- Closes the back of a controller's head and carries its connections: M40 gland for the supply cable, M12 alarm socket (16 mm neck), 22 mm network socket, and two 80 x 25 mm fans with holes on a 71.5 mm square.
- Datum: middle of the head (x, seen from the front), its underside (z).
- Seat: side flanges with M4 nuts at x ±153, z 14, 90 and 166, reaching in to x ±144; along the top, a strip from z 180 to 194. The next panel ends just below z 0.
- The main breaker stays in the head. Its 50 x 52 mm nose comes through at x 84, z 80; its body fills x 46 to 122, z 15 to 145.
- The supply cable, up to 32 mm thick, hangs about 1 m to the floor, at some 2 kg/m: 20 N.
- An electrician takes the panel off; it must stay earthed then.
- 45 °C, indoors. 200 a year.

This panel needs 21 holes, which a laser cuts in one setting: 2 mm DC01, one bend, powder coated.

- The breaker takes the right half, so both fans go side by side to its left, at x -102 and -20. They fill 162 of the 190 mm between side flange and breaker, and stand high enough to leave the space below them free.
- Gland, network and alarm sockets sit in that space. The gland's nut, 55 mm over its corners, clears the fans by 6 mm.
- The breaker's opening is 52 x 54 mm. With 1 mm all round, the panel lifts off over the nose and the breaker stays put.
- The lower edge is free for 306 mm between the side screws, so it is turned in 14 mm to stiffen it. The upper edge bears on the head's strip and stays flat.
- A pressed-in M6 stud takes an earth wire, which keeps the panel earthed when its screws are out.

The part in build123d (millimetres):

```python
"""Head rear panel. Origin: its outer face, level with the head's underside."""

from itertools import pairwise
from build123d import *

WIDTH = 328
SHEET, PLATE = 1.5, 2  # the two gauges; each is bent with an inside radius of its thickness
CLEAR = {3: 3.4, 4: 4.5, 5: 5.5, 6: 6.6, 8: 9}  # ISO 273 medium
FLANGE = 20
SEAM = 1.2  # between fronts, posts or rear panels that stand above each other
BOLT_X = 153
REAR_W, REAR_RETURN, RETURN_W = WIDTH - 2, 14, WIDTH - 2 * (FLANGE + PLATE)
FAN_BORE = 76
FAN_HOLES = 71.5
HEAD_REAR_H = 192
HEAD_REAR_SCREW_Z = (14, 90, 166)
BUTTON_HOLE = 22.3
EARTH_STUD = (-22, 30)  # in the head's rear panel
HEAD_FANS = [(x, 134) for x in (-102, -20)]
GLAND_AT = (-76, 60)
GLAND_D = 40
ALARM_AT, ALARM_D = (-126, 26), 16  # M12 socket with an M16 x 1.5 neck
NETWORK_AT = (-126, 60)
BREAKER_AT = (84, 80)
BREAKER_NOSE = (50, 52, 8)


def grid(pitch, at=(0, 0)):
    """The four corners of a hole pattern."""
    return [(at[0] + i * pitch[0] / 2, at[1] + j * pitch[1] / 2) for i in (-1, 1) for j in (-1, 1)]


def bent(*points, t=SHEET):
    """The section of a bent sheet: one face runs through the points, and the metal lies on its left."""
    near = [Vector(p) for p in points]
    ways = [(b - a).normalized() for a, b in pairwise(near)]
    lefts = [Vector(-way.Y, way.X) for way in ways]
    mitres = [lefts[0], *((a + b) / (1 + a.dot(b)) for a, b in pairwise(lefts)), lefts[-1]]
    far = [p + mitre * t for p, mitre in zip(near, mitres)]
    with BuildSketch(mode=Mode.PRIVATE) as section:
        Polygon(*near, *reversed(far), align=None)
        for p, q, (a, b) in zip(near[1:], far[1:], pairwise(ways)):
            outer, inner = (p, q) if a.cross(b).Z > 0 else (q, p)
            fillet(section.vertices().sort_by_distance(inner)[0], t)
            fillet(section.vertices().sort_by_distance(outer)[0], 2 * t)
    return section.sketch


def make_rear_blank(height, edges):
    """A rear panel whose lower (-1) or upper (1) edge is turned in to stiffen it. Origin: its outer face, at its foot."""
    reach = (height - SEAM) / 2
    with BuildPart() as blank:
        with BuildSketch(Plane.XZ):
            with Locations((0, height / 2)):
                RectangleRounded(REAR_W, 2 * reach, 1.5)
                with Locations(*[(0, way * reach) for way in edges]):
                    Rectangle(RETURN_W + 2 * PLATE, 5 * PLATE, mode=Mode.SUBTRACT)
        extrude(amount=PLATE)
        for way in edges:
            edge = height / 2 + way * reach
            section = bent(*[(0, edge - way * REAR_RETURN), (0, edge), (-REAR_RETURN, edge)][::way], t=PLATE)
            extrude(Plane.YZ * section, RETURN_W / 2, both=True)
    return blank.part


screws = [(x, z) for x in (-BOLT_X, BOLT_X) for z in HEAD_REAR_SCREW_Z]
with BuildPart() as panel:
    add(make_rear_blank(HEAD_REAR_H, (-1,)))
    with BuildSketch(Plane.XZ):
        with Locations(*screws):
            Circle(CLEAR[4] / 2)
        with Locations(*HEAD_FANS):
            Circle(FAN_BORE / 2)
            with Locations(*grid((FAN_HOLES, FAN_HOLES))):
                Circle(CLEAR[5] / 2)
        with Locations(BREAKER_AT):
            RectangleRounded(BREAKER_NOSE[0] + 2, BREAKER_NOSE[1] + 2, 1)
        with Locations(EARTH_STUD):
            Circle(6 / 2)
        with Locations(NETWORK_AT):
            Circle(BUTTON_HOLE / 2)
        for at, neck in ((GLAND_AT, GLAND_D), (ALARM_AT, ALARM_D)):
            with Locations(at):
                Circle(neck / 2 + 0.15)
    extrude(amount=PLATE, mode=Mode.SUBTRACT)

result = panel.part
```
